The front axle of a 95 kg robot vehicle rocks about a lengthwise pivot to keep both steered wheels on the ground. Datum: pivot axis, y outward, z up.

- Pivot: a 16 mm pin in two flanged bushes, 18 mm outside, flanges 1 mm, between fork plates 28 mm apart.
- Rock: 5 degrees each way, ended by the fork's floor at z = -25, y = ±55.
- Rubber buffers, 20 mm across, hang down to z = 18 at y = ±70. They should bear from about 1.5 degrees.
- Slide pads, 32 x 24 x 1 mm, are glued on both faces at y = ±46.
- Kingpins: 10 mm, upright, at y = ±203. The knuckles leave 28.2 mm of height, centred on z = -10, and their webs stand 19 mm outboard of the pin while turning 25 degrees each way.
- Load: 700 N upward at each tyre, y = ±275.
- 100 a year, outdoors.

The fork sets the thickness: 28 less two 1 mm flanges and 0.5 mm of play gives 25.5 mm. The ends are 28 mm high to fit the knuckles and lie 10 mm below the pivot, so the bar drops through two soft kinks.

The tips run 12.5 mm past the kingpins. Their corners then swing on a radius of 17.9 mm, inside the webs at 19.

The middle is 32 mm high, which leaves 2 mm under the buffers. Its underside deepens into a keel with flanks at 5 degrees, so that at full rock it lands flat on the fork's floor and not on an edge. The keel also adds depth at the 18 mm bore: 700 x 275 = 192 N m gives about 43 MPa there.

That is modest for 6061-T6. The beam is milled from flat bar, its edges broken by 0.5 mm, and anodised.

The part in FreeCAD (millimetres):

```python
"""Beam."""

import math
import FreeCAD as App
import Part
from FreeCAD import Vector

X = Vector(1, 0, 0)
Z = Vector(0, 0, 1)
SIDES = (1, -1)  # left, right


def sin(degrees):
    return math.sin(math.radians(degrees))


def cos(degrees):
    return math.cos(math.radians(degrees))


BUSH_FLANGE = 1
FLOOR = 123
SHELF_T = 4
PIVOT_Z = 152
PIVOT_D = 16
PIVOT_GAP = 28
ROCK = 5
BEAM_T, BEAM_H, BEAM_END_H, BEAM_DROP, BEAM_KINK = PIVOT_GAP - 2 * BUSH_FLANGE - 0.5, 32, 28, 10, (130, 180)
FORK_FLOOR = FLOOR + SHELF_T
KEEL_HALF = 30
KINGPIN_Y, BEAM_OVER = 203, 12.5
BEAM_EDGE = 0.5  # edge break round both faces
BOLT_D = 10


def both(points):
    """An outline that is symmetric in y, from its left half."""
    return [*points, *flipped(points)[::-1]]


def flipped(points):
    return [(p[0], -p[1], *p[2:]) for p in points]


def outline(points):
    """A flat face through corners (x, y, z), or (x, y, z, radius) where they are rounded."""
    corners = [Vector(*p[:3]) for p in points]
    arcs = []
    stops = []  # where the outline enters and leaves each corner
    for i, p in enumerate(points):
        corner = corners[i]
        if len(p) > 3:
            radius = p[3]
            back = (corners[i - 1] - corner).normalize()
            ahead = (corners[(i + 1) % len(corners)] - corner).normalize()
            half_angle = back.getAngle(ahead) / 2
            run = radius / math.tan(half_angle)
            middle = corner + (back + ahead).normalize() * (radius / math.sin(half_angle) - radius)
            start, stop = corner + back * run, corner + ahead * run
            arcs.append(Part.Arc(start, middle, stop).toShape())
            stops.append((start, stop))
        else:
            arcs.append(None)
            stops.append((corner, corner))
    edges = []
    for i, arc in enumerate(arcs):
        if arc:
            edges.append(arc)
        edges.append(Part.LineSegment(stops[i][1], stops[(i + 1) % len(stops)][0]).toShape())
    return Part.Face(Part.Wire(edges))


def prism(points, by):
    return outline(points).extrude(by)


tip, end, room = KINGPIN_Y + BEAM_OVER, -BEAM_DROP, PIVOT_Z - FORK_FLOOR
keel = [((room - BEAM_H / 2 * cos(ROCK)) / sin(ROCK), -BEAM_H / 2), (KEEL_HALF, (KEEL_HALF * sin(ROCK) - room) / cos(ROCK))]
half = [(BEAM_KINK[0], BEAM_H / 2, 30), (BEAM_KINK[1], end + BEAM_END_H / 2, 30), (tip, end + BEAM_END_H / 2, 1.5), (tip, end - BEAM_END_H / 2, 1.5),
        (BEAM_KINK[1] - 10, end - BEAM_END_H / 2, 30), (BEAM_KINK[0] - 10, -BEAM_H / 2, 30), *keel]
beam = prism(both([(-BEAM_T / 2, *p) for p in half]), X * BEAM_T)
beam = beam.makeChamfer(BEAM_EDGE, [e for e in beam.Edges if abs(abs(e.CenterOfMass.x) - BEAM_T / 2) < 1e-4])
holes = [Part.makeCylinder((PIVOT_D + 2) / 2, BEAM_T, Vector(-BEAM_T / 2, 0, 0), X)]
holes += [Part.makeCylinder(BOLT_D / 2, BEAM_END_H, Vector(0, s * KINGPIN_Y, end - BEAM_END_H / 2), Z) for s in SIDES]
beam = beam.cut(holes)

result = beam
Part.show(result)
```
